The arm is the backbone of a robot's tracked flipper, inside its belt. Take the pivot as datum. The hub has a 33 mm pilot and six M5 threads on a 45 mm circle. Pulley and idler stand 11 mm apart, one on each side of the arm, and the belt's guide lugs sweep between them down to 57.9 mm radius. The tip wheel's axle lies 212 mm out, in a slider with a tongue 44 mm wide and 4 mm thick, from 150 to 190 mm out. Two M5 bolts at 171 mm, ±15.5 mm, clamp it after it has moved up to 4 mm either way. A 16 mm coil spring, 34 mm long as fitted, pushes its lug out from 138 mm. Two M5 studs for the side covers pass at 82 mm, ±29 mm. The arm takes 70 N m in its plane, or 2 kN along its length, outdoors. 120 a year.

Only 11 mm lies between the wheels, so the arm is a flat 8 mm plate of 6061. The outline is laser-cut; pilot bore, groove and holes are then milled in one set-up, which keeps the tip wheel in line with the pivot.

The root is 34 mm in radius, well inside the lugs' sweep. The plate widens to 74 mm at the studs and narrows to 52 mm at the tip, as the belt does. Six countersinks keep the hub screws flush, since the idler turns just beside them.

A groove 4 mm deep and 44.2 mm wide guides the slider's tongue, so the two bolts only clamp. Behind it a 20 mm wide window holds the spring, and a small nose in it centres the coil.

Two holes of 32 and 24 mm save mass. At the larger one, 70 N m at the pivot leaves 54 N m, and 54,000 / 6,200 mm³ = 9 MPa.

The model, in FreeCAD:

```python
"""Flipper arm."""

import math
import FreeCAD as App
import Part
from FreeCAD import Vector

CLEAR = {3: 3.4, 4: 4.5, 5: 5.5, 6: 6.6, 8: 9}
ARM_T, ARM_ROOT_R, ARM_END, ARM_END_W = 8, 34, 186, 52
HUB_CIRCLE = 45
HUB_SCREWS = 6
CHEEK_BOLTS = [(171, v) for v in (-15.5, 15.5)]
CHEEK_STUDS = [(82, v) for v in (-29, 29)]
TONGUE_FROM = 150
TONGUE_W = 44
TONGUE_T = 4
LUG_FROM = 138
SPRING_LUG_W = 16
SLIDER_TRAVEL = 8
SPRING_L = 34
SPRING_PILOT = (3, 7)


def polar(r, degrees):
    return r * math.cos(math.radians(degrees)), r * math.sin(math.radians(degrees))


def circle_of(d, angles):
    return [polar(d / 2, a) for a in angles]


HUB_HOLES = circle_of(HUB_CIRCLE, [30 + k * 360 / HUB_SCREWS for k in range(HUB_SCREWS)])
HUB_PILOT = 33
ARM_WAIST, ARM_WAIST_W, ARM_LIGHTS = 82, 74, [(48, 32), (84, 24)]
GROOVE_FROM, WINDOW_TO, COUNTERSINK_5 = TONGUE_FROM - SLIDER_TRAVEL / 2 - 2, TONGUE_FROM + SLIDER_TRAVEL / 2 + 3, 11.2
SPRING_FROM = LUG_FROM - SPRING_L


def rounded_box(x, length, width, r, z, height):
    """Box from x along +x, centred on y = 0, with rounded upright edges."""
    box = Part.makeBox(length, width, height, Vector(x, -width / 2, z))
    upright = [e for e in box.Edges if abs(e.CenterOfMass.z - (z + height / 2)) < 0.01]
    return box.makeFillet(r, upright)


def through_hole(x, y, d):
    return Part.makeCylinder(d / 2, ARM_T + 2, Vector(x, y, -1))


def arm_outline():
    half = [(0, ARM_ROOT_R), (ARM_WAIST, ARM_WAIST_W / 2), (ARM_END, ARM_END_W / 2)]
    points = [Vector(u, -v, 0) for u, v in half] + [Vector(u, v, 0) for u, v in half[::-1]]
    root = Part.Arc(points[-1], Vector(-ARM_ROOT_R, 0, 0), points[0]).toShape()
    return Part.Face(Part.Wire([root] + Part.makePolygon(points).Edges))


def arm_window():
    window = rounded_box(SPRING_FROM, WINDOW_TO - SPRING_FROM, SPRING_LUG_W + 4, 2, -1, ARM_T + 2)
    pilot = rounded_box(SPRING_FROM - SPRING_PILOT[0], 2 * SPRING_PILOT[0], SPRING_PILOT[1], 1, -2, ARM_T + 4)
    return window.cut(pilot)


def arm_groove():
    return rounded_box(GROOVE_FROM, ARM_END + 12 - GROOVE_FROM, TONGUE_W + 0.2, 4.5, ARM_T - TONGUE_T, TONGUE_T + 1)


arm = arm_outline().extrude(Vector(0, 0, ARM_T))
end_corners = [
    e for e in arm.Edges
    if abs(e.CenterOfMass.x - ARM_END) < 0.01 and abs(e.CenterOfMass.z - ARM_T / 2) < 0.01
    and abs(e.CenterOfMass.y) > 1
]
arm = arm.makeFillet(2, end_corners)

arm = arm.cut(arm_window())
arm = arm.cut(arm_groove())
for u, d in ARM_LIGHTS:
    arm = arm.cut(through_hole(u, 0, d))
arm = arm.cut(through_hole(0, 0, HUB_PILOT))
for x, y in CHEEK_BOLTS + CHEEK_STUDS:
    arm = arm.cut(through_hole(x, y, CLEAR[5]))

sink = (COUNTERSINK_5 - CLEAR[5]) / 2  # 90 degree countersink
for x, y in HUB_HOLES:
    arm = arm.cut(through_hole(x, y, CLEAR[5]))
    arm = arm.cut(Part.makeCone(CLEAR[5] / 2, COUNTERSINK_5 / 2, sink, Vector(x, y, ARM_T - sink)))

result = arm.removeSplitter()
Part.show(result)
```
